In a mass spectrometer's vacuum, charged plates with a central opening focus the ion beam. Each plate also throttles the gas between two pumped stages. Two per instrument make 1,000 a year.

- Sits in an insulating barrel of 28 mm bore, between flat insulating rings 27.9 outside and 22 inside. One of the two plates rests on the barrel's own lip, 20 inside, in place of one ring.
- Axial room: 2 mm.
- Beam: up to 2 mm across, on the barrel's axis.
- Gas conductance of the opening: under 1 L/s for air.
- Voltage arrives by a 1 mm sprung twist pin, pushed in radially through the barrel wall at mid-thickness and reaching 4.5 mm inwards from the bore.
- Surfaces facing the beam must not charge up or give off gas.

The plate must conduct, stay clean in vacuum and lie concentric with its barrel. Turning from 316 bar gives the rim and the opening in one chucking, and electropolishing removes burrs and trapped dirt.

The disc is 27.9 mm across, which leaves 0.1 mm on diameter to slide down the barrel, and 2 mm thick to fill its place in the stack.

The opening is 3 mm. That clears the 2 mm beam by 0.5 mm all round, and its conductance is at most 11.6 L/s per cm² × 0.071 cm² = 0.82 L/s, the value for a thin plate. The 2 mm thickness lowers it further.

The twist pin needs no screw or weld. A 1 mm hole is drilled into the rim at mid-thickness, about 5 mm deep, so 0.5 mm of metal stays on either side of it. The hole ends 7.5 mm short of the opening, well away from the beam.

The model, in OpenSCAD:

```openscad
// Ion lens.

$fn = 96;

BARREL_BORE = 28;
LENS_T = 2;
LENS_PIN = [1, 5];  // diameter, and depth from the barrel's bore, for a twist pin pushed in radially
LENS_BORE = 3;
eps = 0.01;

difference() {
    cylinder(d = BARREL_BORE - 0.1, h = LENS_T);

    translate([0, 0, -eps])
        cylinder(d = LENS_BORE, h = LENS_T + 2 * eps);

    // pin socket, radially in from the rim
    translate([0, BARREL_BORE / 2, LENS_T / 2])
        rotate([90, 0, 0])
            cylinder(d = LENS_PIN[0], h = LENS_PIN[1]);
}
```
